- Carries and turns a drone's anticlockwise propeller: 7.5 mN m, 7,700 rpm, 0.8 N of lift. 100,000 a year.
- Heights are from the ground, on the rotor axis.
- Two ball bearings with 2 mm bores: lower one from 18.6, upper one up to 44.8. Inner rings are 3 mm outside; outer rings begin at 4 mm diameter.
- A plastic gear is pressed on from below. Its hub spans 15.4 to 18.3, with a 1.62 mm bore that flares to 1.94 over its top 0.33, and must stop 0.3 short of the lower bearing.
- The propeller sits above 45.6 and rests on the shaft's end at 54.5. An M1.6 x 5 screw passes through its 1.2 mm web.
- Clockwise propellers have a hexagon socket, 3.04 across flats. They must not go on this shaft.
- At rest the rotor's weight lies on the upper bearing.
- Nothing may reach below 14.5.

The hexagon socket settles the head: a square, 2.7 mm across flats. The largest square that enters a 3.04 mm hexagon is about 2.2 mm, so the wrong propeller stays off. The square's corners reach 1.91 mm from the axis, just inside the outer ring's 2.0, so the head rests on the inner ring only. An M1.6 thread leaves 0.55 mm of wall at the flats. It is tapped 4.8 deep for 3.8 mm of screw.

Headed from soft C10C wire, the square costs no cutting. In flight the stress is low: 7.5 N mm on the 1.7 mm foot is about 8 MPa in shear.

The journal is ground to 1.99, so it slides in both bearings and can float by 0.3 mm. The foot is knurled at 1.7 mm to grip the gear's 1.62 mm bore. A short cone between foot and journal stops the gear at its height. The finished shaft is blackened.

The part in FreeCAD (millimetres):

```python
"""Rotor shaft B. With the square of a B propeller."""

import math

import FreeCAD as App
import Part
from FreeCAD import Vector

POD_BOSS = 44.2
FLANGE_W = 0.6
BEARING_LOW = 18.6
LEAD_IN = 0.3
SHAFT_D = 2
KNURL_D = 1.7
SHAFT_FOOT = 15.1
SHAFT_TOP = 54.5
SHAFT_PLAY, END_FLOAT = 0.01, 0.3  # the shaft slides in its bearings and floats endwise, so that a warm pod never clamps them
JOURNAL_D, GEAR_STOP = SHAFT_D - SHAFT_PLAY, BEARING_LOW - END_FLOAT
GEAR_WEB = GEAR_STOP - 0.25  # the knurled foot ends here, and the cone that stops the gear begins
JOURNAL_LOW = GEAR_WEB + LEAD_IN
KEYS = {"A": (6, 3), "B": (4, 2.7)}  # sides and width of the shafts' heads: neither propeller goes on the other's shaft
HEAD_LOW = POD_BOSS + FLANGE_W
PROP_THREAD, PROP_TAP, PROP_DRILL = 1.6, 4.8, 6.2


def turned(profile):
    """A solid of revolution about z from (radius, height) corners."""
    points = [Vector(r, 0, z) for r, z in profile]
    face = Part.Face(Part.makePolygon(points + points[:1]))
    return face.revolve(Vector(0, 0, 0), Vector(0, 0, 1), 360)


def rotor_shaft(sides, width):
    """A knurled foot for the gear, a ground journal, and a tapped head that drives the propeller."""
    tip = KNURL_D / 2
    shaft = turned([(0, SHAFT_FOOT), (tip - 0.2, SHAFT_FOOT), (tip, SHAFT_FOOT + LEAD_IN), (tip, GEAR_WEB), (JOURNAL_D / 2, JOURNAL_LOW), (JOURNAL_D / 2, HEAD_LOW), (0, HEAD_LOW)])
    corner = width / 2 / math.cos(math.pi / sides)
    angles = [math.radians(180 / sides + 90 + i * 360 / sides) for i in range(sides)]
    points = [Vector(corner * math.cos(a), corner * math.sin(a), HEAD_LOW) for a in angles]
    head = Part.Face(Part.makePolygon(points + points[:1])).extrude(Vector(0, 0, SHAFT_TOP - HEAD_LOW))
    shaft = shaft.fuse(head).removeSplitter()
    drill = (PROP_THREAD - 0.35) / 2
    return shaft.cut(turned([(0, SHAFT_TOP), (PROP_THREAD / 2, SHAFT_TOP), (PROP_THREAD / 2, SHAFT_TOP - PROP_TAP), (drill, SHAFT_TOP - PROP_TAP),
                             (drill, SHAFT_TOP - PROP_DRILL), (0, SHAFT_TOP - PROP_DRILL - 0.6 * drill)]))


result = rotor_shaft(*KEYS["B"])
Part.show(result)
```
